The deck is the structural floor of a serving robot's body, with 8,000 needed a year. From the turning axis and the floor, it stands on four 26 mm posts at (±208, −108) and (±99, 80), whose shoulders end at z 226. Each has a 16 mm spigot 2.5 mm high and an M8 thread. It carries four aluminium uprights, 40 mm across by 30 deep, centred at (±65, ±225.5) with their feet at z 232 and M5 threads in their ends at ±14.5 and ±9.5 from their middles. The worst upright brings 41 N m fore and aft. Circuit boards and a motor driver lie on top, a lidar hangs below at (0, −180), and cables need a 110 × 26 mm way through at y −36. Two speakers sound down through 48 mm holes at (±105, −125). M4 screws hold the shells' tabs at (±244, ±40) and the tub, a cover over the boards, at (±196, ±70), all on seats at z 248. Fixed below are a ring light, by twelve M3 screws at 246 mm radius, and the base top, the cover under the deck, by four 4.2 mm tapping screws at (±150, 0) and (±100, 165). Some spilt soup may run down behind the uprights. The shell around it has an inner radius of 263.8 mm.

The 41 N m at one foot decides the structure. Two M5 screws take it over 19 mm, at 1,080 N each. The metal round each foot must pass that on to the posts.

- **Process:** die-cast A380, since floor, ribs, bosses and cored holes come out in one shot at this volume. It is painted.
- **Body:** 262 mm radius, with a 4 mm floor and 5 mm ribs that rise 14 to 16 mm above it.
- **Feet:** a collar round each upright takes up the ribs. Its pocket is 4 mm deep, with 0.3 mm of play a side. All four pockets are milled in one set-up, so that the uprights' feet lie in one plane.
- **Posts:** recesses take the spigots, and M8 screws bear on seats 10 mm above the posts' shoulders.
- **Spills:** a dam and the outer ribs keep soup from the boards, and eight 7 mm drains let it out.
- **Boards:** tapped bosses hold them clear of the floor.

The model, in CadQuery:

```python
"""Deck. Die-cast floor of the body: it stands on the posts and carries both columns."""

import math
import cadquery as cq

Z = cq.Vector(0, 0, 1)
SIDES = (1, -1)
FRONT, REAR = -1, 1
WALL = 3
DRAFT = 1
CLEAR = {3: 3.4, 4: 4.5, 5: 5.5, 6: 6.6, 8: 9}  # clearance holes
LEAD_IN = 0.8
DECK_GATE_Y = -257
POST_D, SPIGOT_D, SPIGOT_H = 26, 16, 2.5
POSTS = [(s * x, y) for x, y in ((208, -108), (99, 80)) for s in SIDES]
DECK_R, DECK_Z, DECK_TOP, DECK_RIB_Z, DECK_BOSS_Z = 262, 226, 230, 244, 248
POST_GRIP = 10
POST_SEAT_Z = DECK_Z + POST_GRIP
DRIVER_X = -135
DRIVER_Y = 42
DRIVER_HOLES = (140, 70)
DRIVER_SCREWS = [(DRIVER_X + s * DRIVER_HOLES[1] / 2, DRIVER_Y + e * DRIVER_HOLES[0] / 2) for s in SIDES for e in SIDES]
POWER_HOLES = (120, 90)
POWER_X = 134
POWER_Y = 38
CONTROL_HOLES = (120, 90)
CONTROL_Y = 40
POWER_SCREWS = [(POWER_X + s * POWER_HOLES[1] / 2, POWER_Y + e * POWER_HOLES[0] / 2) for s in SIDES for e in SIDES]
CONTROL_SCREWS = [(s * CONTROL_HOLES[0] / 2, CONTROL_Y + e * CONTROL_HOLES[1] / 2) for s in SIDES for e in SIDES]
MODULE_HOLES = (52, 37)
MODULES = [(s * 125, -58) for s in SIDES]
MODULE_SCREWS = [(x + i * MODULE_HOLES[0] / 2, y + j * MODULE_HOLES[1] / 2) for x, y in MODULES for i in SIDES for j in SIDES]
LOOM_Y, LOOM_SLOT = -36, (110, 26)  # the looms' way through the base top and the deck
LIDAR_Y = -180
LIDAR_SCREWS = [(28 * math.sin(a), LIDAR_Y - 28 * math.cos(a)) for a in map(math.radians, (0, 120, 240))]
LIDAR_PLUG_Y = LIDAR_Y + 22
SPEAKERS, SPEAKER_HOLE = [(s * 105, -125) for s in SIDES], 48
SPEAKER_SCREWS = [(x + s * 34, y) for x, y in SPEAKERS for s in SIDES]
HOUSING_SCREWS = [(s * x, y) for x, y in ((150, 0), (100, 165)) for s in SIDES]
SHELL_TAB_SCREWS = [(s * 244, e * 40) for e in (FRONT, REAR) for s in SIDES]
DAM_Y, DRAINS = 190, [(0, -243), (0, 243), *((s * 122, e * 213) for s in SIDES for e in SIDES), *((s * 65, -199) for s in SIDES)]
TUB_SCREWS = [(s * 196, e * 70) for s in SIDES for e in SIDES]
RING_LUG_R = 246
RING_LUGS = (4, 45, 86)
RING_SCREWS = [(RING_LUG_R * math.cos(a), RING_LUG_R * math.sin(a)) for q in range(4) for a in (math.radians(90 * q + b) for b in RING_LUGS)]
LINER_Y = 207.5
UPRIGHT_X = 65
UPRIGHT_W = 40
UPRIGHT_D = 30
UPRIGHT_R = 4
UPRIGHT_Y, UPRIGHT_Z = LINER_Y + WALL + UPRIGHT_D / 2, 232
UPRIGHT_FEET, FOOT_DEPTH, FOOT_PLAY = [(s * UPRIGHT_X, e * UPRIGHT_Y) for e in (FRONT, REAR) for s in SIDES], 4, 0.3  # their milled pockets in the deck take a profile that is 0.3 over size
COLLAR_T, COLLAR_Z, COLLAR_SLOPE = 5.5, DECK_RIB_Z + 2, 12  # a collar round each pocket takes up the deck's ribs, and slopes down toward its rim
SPINE_X, SPINE_BEND_Y = 78, 112  # the deck's two long ribs bend to meet the rear collars' sides
UPRIGHT_PORTS = [(i * 14.5, j * 9.5) for i in SIDES for j in SIDES]
UPRIGHT_SCREWS = [(x + i, y + j) for x, y in UPRIGHT_FEET for i, j in UPRIGHT_PORTS]


def tan(degrees):
    return math.tan(math.radians(degrees))


def bore(point, way, d, length):
    return cq.Solid.makeCylinder(d / 2, length, cq.Vector(*point), way)


def peg(point, way, d, length, draft=DRAFT):
    """A cone that is d across at the point and narrows along the way."""
    return cq.Solid.makeCone(d / 2, d / 2 - length * tan(draft), length, cq.Vector(*point), way)


def rounded(w, h, r):
    wire = cq.Workplane("XY").rect(w, h).val()
    return wire.fillet2D(r, wire.Vertices()) if r else wire


def slot(w, h):
    return cq.Workplane("XY").slot2D(w, h).val()


def drafted(shape, z0, z1, draft=DRAFT, place=cq.Location()):
    """shape(inset) at z0, narrowing to z1."""
    ends = [shape(i).moved(place * cq.Location((0, 0, z))) for z, i in ((z0, 0), (z1, abs(z1 - z0) * tan(draft)))]
    return cq.Solid.makeLoft(ends, True)


def rib(a, b, z0, z1, t, draft=DRAFT):
    """A rib from a to b, t thick at its root z0."""
    a, b = cq.Vector(*a), cq.Vector(*b)
    place = cq.Location(cq.Plane((a + b) * 0.5, b - a, Z))
    return drafted(lambda i: rounded((b - a).Length - 2 * i, t - 2 * i, 0), z0, z1, draft, place)


def group(solids):
    return cq.Workplane("XY").newObject(list(solids))


DECK_TAPS = [*((x, y, DECK_BOSS_Z, -1, 4, DECK_BOSS_Z - DECK_Z) for x, y in SHELL_TAB_SCREWS + TUB_SCREWS + DRIVER_SCREWS + POWER_SCREWS), *((x, y, DECK_TOP + 8, -1, 3, 12) for x, y in CONTROL_SCREWS + MODULE_SCREWS),
             *((x, y, DECK_TOP + 4, -1, 3, 8) for x, y in SPEAKER_SCREWS), *((x, y, DECK_Z, 1, 3, 8) for x, y in RING_SCREWS)]


def tapped_bosses(taps, floor, top):
    """Bosses that stand out of a cast floor, above and below, round each tapped hole."""
    ends = [(x, y, d, sorted((z, z + way * length))) for x, y, z, way, d, length in taps]
    return [*(peg((x, y, hi), -Z, 1.5 * d + 2.5, hi - top + 1, -2) for x, y, d, (lo, hi) in ends if hi > top), *(peg((x, y, lo), Z, 1.5 * d + 2.5, floor + 1 - lo, -2) for x, y, d, (lo, hi) in ends if lo < floor)]


def tapped_holes(taps):
    return [bore((x, y, z), Z * way, d, length) for x, y, z, way, d, length in taps]


def deck_disc(inset, z0, z1, draft):
    """The deck's round outline, flat at the gate, at z0 and narrowing to z1."""
    h, y = abs(z1 - z0), DECK_GATE_Y + inset
    disc = peg((0, 0, z0), Z if z1 > z0 else -Z, 2 * (DECK_R - inset), h, draft)
    flat = cq.Workplane("YZ").polyline([(y, z0), (y + h * tan(draft), z1), (y - 20, z1), (y - 20, z0)]).close().extrude(100, both=True)
    return cq.Workplane(obj=disc).cut(flat)


deck = deck_disc(0, DECK_Z, DECK_RIB_Z, 0.75).cut(deck_disc(3.6, DECK_RIB_Z + 1, DECK_TOP, 2))

lines = [((s * 43, 10 - UPRIGHT_Y), (s * 43, -62)) for s in SIDES] + [((s * SPINE_X, SPINE_BEND_Y + 1), (s * SPINE_X, -86)) for s in SIDES]
lines += [((-243, -88), (243, -88)), ((-234, SPINE_BEND_Y), (234, SPINE_BEND_Y)), ((-183, 184), (183, 184))]
dam = rib((-177, -DAM_Y), (177, -DAM_Y), DECK_TOP - 1, DECK_RIB_Z - 3, 5, 1.5)  # what runs down a column stays behind the outer ribs, and drains
lines += [((s * 84, -212), (s * 196, -118)) for s in SIDES] + [((s * 208, -92), (s * 208, 143)) for s in SIDES]
lines += [((s * SPINE_X, SPINE_BEND_Y - 1), (s * (UPRIGHT_X + UPRIGHT_W / 2 + 2), UPRIGHT_Y - 10)) for s in SIDES]
deck = deck.union(group([dam, *(rib(a, b, DECK_TOP - 1, DECK_RIB_Z + 2 - k % 3, 5, 1.5) for k, (a, b) in enumerate(lines))]))


def foot(grow):
    return lambda i: rounded(UPRIGHT_W + 2 * (grow - i), UPRIGHT_D + 2 * (grow - i), UPRIGHT_R + grow - i)


rim = UPRIGHT_Z + FOOT_DEPTH
slope = cq.Workplane("YZ").polyline([(0, COLLAR_Z), (COLLAR_SLOPE, rim), (UPRIGHT_D, rim), (UPRIGHT_D, COLLAR_Z)]).close().extrude(UPRIGHT_W, both=True)
collar = cq.Workplane(obj=drafted(foot(COLLAR_T), DECK_TOP - 1, COLLAR_Z, 2)).cut(slope).val()
deck = deck.union(group(collar.moved(cq.Location((x, y, 0), (0, 0, 1), 180 * (y < 0))) for x, y in UPRIGHT_FEET))
deck = deck.cut(group(drafted(foot(FOOT_PLAY + LEAD_IN), rim, COLLAR_Z + 1, -3, cq.Location((x, y, 0))) for x, y in UPRIGHT_FEET))
deck = deck.cut(group(drafted(foot(FOOT_PLAY + LEAD_IN), rim, rim - 1.8, 45, cq.Location((x, y, 0))) for x, y in UPRIGHT_FEET))

deck = deck.union(group([peg((0, LIDAR_PLUG_Y, DECK_TOP + 8), -Z, 21, 9, -3)]))
deck = deck.union(group(peg((x, y, POST_SEAT_Z), -Z, POST_D, POST_SEAT_Z + 1 - DECK_TOP, -2) for x, y in POSTS))
deck = deck.union(group(tapped_bosses(DECK_TAPS, DECK_Z, DECK_TOP)))

deck = deck.cut(group(peg((x, y, DECK_Z - 1), Z, SPIGOT_D + 0.4, SPIGOT_H + 1.3) for x, y in POSTS))
cored = [(POSTS, CLEAR[8]), (UPRIGHT_SCREWS, CLEAR[5]), (HOUSING_SCREWS, CLEAR[4]), (LIDAR_SCREWS, CLEAR[3]), (SPEAKERS, SPEAKER_HOLE), ([(0, LIDAR_PLUG_Y)], 16), (DRAINS, 7)]
deck = deck.cut(group(peg((x, y, DECK_Z - 1), Z, d, 14, -1.5) for places, d in cored for x, y in places))
deck = deck.cut(group([drafted(lambda i: slot(LOOM_SLOT[0] - 2 * i, LOOM_SLOT[1] - 2 * i), DECK_TOP + 1, DECK_Z - 1, 2, cq.Location((0, LOOM_Y, 0)))]))

deck = deck.cut(group(tapped_holes(DECK_TAPS)))
pockets = (
    cq.Workplane("XY", origin=(0, 0, UPRIGHT_Z))
    .pushPoints(UPRIGHT_FEET)
    .rect(UPRIGHT_W + 2 * FOOT_PLAY, UPRIGHT_D + 2 * FOOT_PLAY)
    .extrude(FOOT_DEPTH)
    .edges("|Z")
    .fillet(UPRIGHT_R + FOOT_PLAY)
)
deck = deck.cut(pockets)

result = deck
```
